Four of these in every bale grabber, 2,400 a year, tie the arms to their pivots: one at the top and one at the bottom of each arm. One piece should serve all four places.

Datum: the pivot's axis; "ahead" is along the arm.
- A turned boss, 69 mm across, passes through and is welded in. It holds the pivot's bush.
- A hollow 70 mm square post ends against the plate, centred 21 mm ahead and 105 mm outward.
- A 60 mm square stub runs ahead from the post at the same distance outward. At the top of the arm it meets a doubler's face 128 mm ahead.
- The pin pulls the boss inward, away from the post, with up to 58 kN.
- With the arm open, the frame's face is 131 mm from the axis, in a direction 121.5° round from ahead toward outward. Keep 3 mm clear.
- The post must breathe while its coating cures.

A flat plate can be turned over, so one laser-cut shape in 10 mm S355 fits top and bottom, left and right.

Its outline wraps the neighbours. A 48 mm radius round the pivot leaves 13 mm beside the boss for the seam. Straight edges run from there to the front edge and to the outer edge, 146 mm out, which stands 6 mm past the post for a fillet. The front edge is 128 mm ahead, so the upper plate can be welded to the doubler.

Between boss and post the plate is about 137 mm wide. The pin's 58 kN gives 42 MPa of direct stress there. It pulls 29 mm behind the middle of that width, so bending adds 54 MPa at the rear edge. The sum, 96 MPa, is well under the 355 MPa at which S355 yields.

The outer rear corner would run 5 mm into the frame when the arm opens. It is cut off square to that direction, 128 mm from the axis, and rounded at 8 mm.

The boss hole is 69.4 mm, an easy fit for welding. A 10 mm hole over the post's hollow lets its air out.

CAD program (CadQuery, mm):

```python
"""Hinge plate."""

from math import acos, atan2, cos, hypot, sin
import cadquery as cq

SKIN_T = 6
BACK_T = 6
PLATE_T = 10
VENT_D = 10  # vents and drains of the welded hollows
BEAM_W = 80
FRAME_D = BACK_T + BEAM_W + SKIN_T
PIVOT_X = 223
TOE = 3.5  # the rails' splay when shut
SWING = 55  # from shut to open
ROOT_X = 148
POST_W = 70
HINGE_BACK, HINGE_OUT, HINGE_R, HINGE_TIP = 22, 146, 48, 55
VENT_AT = (17, 87)  # over the post's bore
BOSS_D = 69
BOSS_PLAY = 0.38
OPEN_GAP = 3  # between the hinge plates and the frame, with the arm on its stop


def tangent_point(start, radius, way):
    """Where a line from start touches a circle about the origin."""
    x, y = start
    angle = atan2(y, x) + way * acos(radius / hypot(x, y))
    return radius * cos(angle), radius * sin(angle)


front = ROOT_X - 2 * PLATE_T
tip, back = (front, HINGE_OUT - HINGE_TIP), (-HINGE_BACK, HINGE_OUT)
ahead, behind = tangent_point(tip, HINGE_R, -1), tangent_point(back, HINGE_R, 1)

# clears the frame when the arm is open
clearance = (
    cq.Workplane("XY")
    .box(POST_W, 4 * HINGE_OUT, 2 * PLATE_T, centered=(False, True, True))
    .translate((PIVOT_X - FRAME_D - OPEN_GAP, 0, 0))
    .rotate((0, 0, 0), (0, 0, 1), 180 - TOE - SWING)
)

plate = (
    cq.Workplane("XY")
    .moveTo(*behind)
    .threePointArc((0, -HINGE_R), ahead)
    .lineTo(*tip)
    .lineTo(front, HINGE_OUT)
    .lineTo(*back)
    .close()
    .extrude(PLATE_T / 2, both=True)
    .edges("|Z").edges(">X").fillet(12)
    .cut(clearance)
)
plate = (
    plate.edges("|Z")
    .sort(lambda e: (e.Center() - cq.Vector(-HINGE_BACK, HINGE_OUT, 0)).Length)[:2]
    .fillet(8)
)

result = (
    plate.faces(">Z").workplane(origin=(0, 0, 0))
    .hole(BOSS_D + BOSS_PLAY)
    .pushPoints([VENT_AT])
    .hole(VENT_D)
)
```
